This part of a seam welder's head, 60 a year, swings on a 25 mm pin and brings 6.7 kA and cooling water to the upper electrode wheel, which pushes up with 2500 N. From the pin's axis, the wheel is 149 mm ahead and 7 mm down, 82 mm across and 30 mm wide with its shims, on a fixed 17 mm spindle, 50 mm long, fed with water 20 mm to either side of its middle; a guide roller, 28 mm across and 11.6 mm wide, turns on an 8 mm pin 89 mm ahead and 18 mm up, and two wires run back above it. A lever stands 35 mm up on M8 screws 4 mm ahead and 22 mm behind, 22 mm off the middle, with a slot 10 mm wide and 12 mm high along its foot for the wires, a 60 mm wide shunt bolts on 34 mm behind with four M8 bolts, 11 mm off the middle and 16 mm above and below the pin's axis, and G1/8 hoses come from above. Two bushes, 28 mm outside with 1.5 mm flanges, share the 66 mm between the pivot's side faces.

The holder is beam, conductor and water pipe in one, so I mill it from brass CW617N, which does all three and drills well.

The wheel runs between two tines, each 10 mm thick and 48 mm high. At their root the wheel's force gives 2500 x 40 / 7680 = 13 N/mm². Less the waterways they have 920 mm², so 6700 / 920 = 7.3 A/mm² while welding.

A 5 mm waterway runs along the middle of each tine, with 2.5 mm of brass on either side, from the spindle's seat to a port 50 mm ahead of the pivot. That keeps hoses away from the wheel.

The spindle's seat is a half bore, open to the front. Wheel and spindle go in as one assembled unit, and caps close the seat.

The body is 62.8 mm wide, which leaves 0.1 mm of play at each bush flange. A groove along the top, 6 mm wide and 10 mm deep, and the slot in the lever's foot together let the wires pass. The returning wire needs both: it stands 0.3 mm above the holder's top with the head down, and 9 mm when the head is lifted by its full 3 degrees.

The part in CadQuery (millimetres):

```python
"""Holder."""

import math
import cadquery as cq

SIDES = (-1, 1)
PITCH = {3: 0.5, 4: 0.7, 5: 0.8, 6: 1, 8: 1.25, 10: 1.5, 12: 1.75}
BUSH_WALL, END_PLAY = 1.5, 0.1  # wall and flange of a flanged bush to ISO 3547; the play at each flange
G18 = 9.73  # pipe thread G1/8
PIPE = {G18: (0.907, 8.8, 8.5)}  # pitch, core hole, depth of a port
SNUG = 0.02
WIRE, WHEEL_X, WELD_Z, WHEEL_R = 2, -1163, 1013, 41
UPPER_WHEEL_Z = WELD_Z + WHEEL_R + WIRE / 2
UPPER_Z = 1062
UPPER_FLAT = 33
FORK, FORK_GAP, SPINDLE = 25, 15, 17  # half widths; diameter
CAP_SCREW = 14.5
CAP_Y = (FORK + FORK_GAP) / 2
WATER_BORE = 5
ROLLER_R = 12
ROLLER_GAP = 6
ARM_ROWS = (-16, 16)
SHUNT_BOLTS = [(y, v) for y in (-11, 11) for v in ARM_ROWS]
PORT_SEAL, PORT_SEAL_X = 8.4, (7.4, 8.6)  # recess; its floors in the spindle and in the fork
PIVOT_X = -1014
PIVOT_D = 25
HEAD_WHEEL = (WHEEL_X - PIVOT_X, UPPER_WHEEL_Z - UPPER_Z)
HOLDER_HALF, HOLDER_Z, HOLDER_BACK = UPPER_FLAT - BUSH_WALL - END_PLAY, (-32, 35), 34
HEAD_ROLLER = (-89, 18)
HOLDER_PORTS = [(-50, v * CAP_Y) for v in SIDES]
LEVER_SCREWS = [(x, v * 22) for x in (-4, 22) for v in SIDES]


def blind(face, points, *steps, point=140):
    """Drilled holes that end in the drill's point; each step is a diameter and its depth."""
    profile = [(0, 0)]
    top = 0
    for d, depth in steps:
        profile += [(d / 2, -top), (d / 2, -depth)]
        top = depth
    tip = d * round(0.5 / math.tan(math.radians(point / 2)), 3)
    profile.append((0, -top - tip))
    tool = cq.Workplane("XZ").polyline(profile).close().revolve(360, (0, 0, 0), (0, 1, 0)).val()
    return face.pushPoints(points).eachpoint(lambda place: tool.moved(place), True)


def tap(face, m, points, depth, run_out=3):
    """Blind threads, with the core hole some pitches deeper."""
    core = round(m - PITCH[m], 1)
    return blind(face, points, (m, depth), (core, depth + run_out * PITCH[m]))


def port(face, points, thread=G18):
    """Ports with a pipe thread to ISO 228."""
    pitch, core, depth = PIPE[thread]
    return blind(face, points, (thread, depth), (core, round(depth + 2.5 * pitch)))


def cross_bore(d, at, half):
    """A bore along y, through the middle plane."""
    return cq.Workplane("XZ").center(*at).circle(d / 2).extrude(half, both=True)


(x, z), (low, high) = HEAD_WHEEL, HOLDER_Z
front = cq.Workplane(cq.Plane(origin=(x, 0, z), xDir=(0, 1, 0), normal=(-1, 0, 0)))
back = cq.Workplane("YZ", origin=(HOLDER_BACK, 0, 0))
top = cq.Workplane("XY", origin=(0, 0, high))

plan = [(x, FORK), (-71, FORK), (-64, HOLDER_HALF), (HOLDER_BACK, HOLDER_HALF)]
outline = (
    cq.Workplane("XY", origin=(0, 0, low))
    .polyline([(u, -v) for u, v in plan] + plan[::-1])
    .close()
    .extrude(high - low)
    .edges("|Z")
    .edges(">>X[1]")
    .fillet(11)
)
body = (
    cq.Workplane("XZ")
    .polyline([(x, low), (HOLDER_BACK, low), (HOLDER_BACK, high), (-109, high), (-109, 16), (x, 16)])
    .close()
    .extrude(HOLDER_HALF, both=True)
    .intersect(outline)
)

# The slots for the wheel and its guide roller
wheel_slot = (
    cq.Workplane("XY")
    .box(20 + WHEEL_R + 4, 2 * FORK_GAP, 120, centered=(False, True, True))
    .edges("|Z")
    .fillet(6.5)
    .translate((x - 20, 0, z))
)
roller_slot = (
    cq.Workplane("XY")
    .box(HEAD_ROLLER[0] + ROLLER_R + 7 - x, 2 * ROLLER_GAP, 120, centered=(False, True, True))
    .edges("|Z")
    .fillet(5.5)
    .translate((x, 0, z))
)
body = body.cut(wheel_slot).cut(roller_slot)

# The spindle's half seat with the recesses of its port seals, and the threads for its caps
ports = [(v * CAP_Y, 0) for v in SIDES]
body = (
    body.cut(cross_bore(SPINDLE, (x, z), FORK))
    .cut(front.pushPoints(ports).circle(PORT_SEAL / 2).extrude(-PORT_SEAL_X[1]))
    .cut(tap(front, 5, [(u * CAP_Y, v * CAP_SCREW) for u in SIDES for v in SIDES], 15))
    .cut(cross_bore(8 - SNUG, HEAD_ROLLER, 40))
)

# both wires pass here
groove = (
    cq.Workplane("XY", origin=(x, 0, high - 10))
    .box(HOLDER_BACK - x, 6, 10, centered=(False, True, False))
)
body = (
    body.cut(groove)
    .cut(cross_bore(PIVOT_D + 2 * BUSH_WALL, (0, 0), HOLDER_HALF))
    .cut(tap(top, 8, LEVER_SCREWS, 14, 2))
    .cut(tap(back, 8, SHUNT_BOLTS, 15))
)

# The water's way from the spindle to the ports
body = (
    body.cut(front.pushPoints(ports).circle(WATER_BORE / 2).extrude(x - HOLDER_PORTS[0][0]))
    .cut(blind(top, HOLDER_PORTS, (6, high - z + 3)))
    .cut(port(top, HOLDER_PORTS))
)

result = body
```
